We need the turning seal of a six-port injection valve for liquid chromatography. It must carry solvents (water, alcohols, acetonitrile) at 1,240 bar between ports in a steel stator.

Take the valve's axis and the sealing face as datum. The stator touches the seal only with a lapped boss, 4.8 mm across. Its six ports are 0.3 mm bores on a 1.5 mm radius, at 30°, 90°, 150° and so on. At rest the seal joins 90° to 150°, 210° to 270° and 330° to 30°; turned by 60°, it joins the other pairs.

Springs press it on the boss with 2,400 N. Behind it, 3 mm from the sealing face, is a flat steel shaft head, 16 mm across, with three 2 mm pins standing 2 mm proud on a 5.8 mm radius, at 60°, 130° and 330°. There is 19 mm of clear bore around it.

Expect 100,000 turns a year. Users replace it themselves, so it must not fit the wrong way round.

The boss presses on about 15 mm² of land, so the seal carries 2,400 / 15.2 = 158 MPa. That is high for any polymer. Polyimide is chosen because it creeps little and slides on lapped steel without grease; its life still has to be tested.

The disc is 16 mm across, like the shaft head, and 3 mm thick. Its face is flat, so material outside the boss supports the loaded middle. The pins end 1 mm below that face.

Three grooves, 0.5 mm wide and 0.25 mm deep, each run 60° along the port circle. They leave 1.0 mm of land between neighbouring ends and 0.65 mm to the boss's edge.

Friction of about 0.3 × 2,400 × 1.6 = 1,150 N mm reaches the disc through reamed 2.03 mm holes. If one pin took it all, it would press with 198 N, or 50 MPa. The holes follow the pins' uneven angles, so the disc fits neither turned nor upside down.

It is turned, the grooves are cut with a fine ball mill, and the holes are reamed in a jig.

CAD program (CadQuery, mm):

```python
"""Rotor seal. z runs along the valve's axis towards the stator; the sealing face is at z = 30."""

from math import cos, radians, sin
import cadquery as cq

SEAL_Z = 30
PORT_R = 1.5
ROTOR_D = 16
ROTOR_Z = 27
SWITCH = 60
PIN_SLIP = 2.03
DRIVE_PINS = [(5.8 * cos(radians(a)), 5.8 * sin(radians(a))) for a in (60, 130, 330)]


def polar(r, angle, z):
    return cq.Vector(r * cos(radians(angle)), r * sin(radians(angle)), z)


def groove_section(angle):
    """Workplane across the groove: x points up, y points away from the rotor axis."""
    return cq.Workplane(cq.Plane(polar(PORT_R, angle, SEAL_Z), (0, 0, 1), polar(1, angle + 90, 0)))


GROOVES, GROOVE_W = (90, 210, 330), 0.5

part = (
    cq.Workplane("XY", origin=(0, 0, ROTOR_Z))
    .circle(ROTOR_D / 2)
    .extrude(SEAL_Z - ROTOR_Z)
    .faces(">Z")
    .edges()
    .chamfer(0.3)
)

for start in GROOVES:
    groove = groove_section(start).circle(GROOVE_W / 2).revolve(SWITCH, (0, -PORT_R), (1, -PORT_R))
    part = part.cut(groove)
    for a in (start, start + SWITCH):
        part = part.cut(groove_section(a).sphere(GROOVE_W / 2))

result = (
    part.faces(">Z")
    .workplane(origin=(0, 0, SEAL_Z))
    .pushPoints(DRIVE_PINS)
    .hole(PIN_SLIP)
)
```
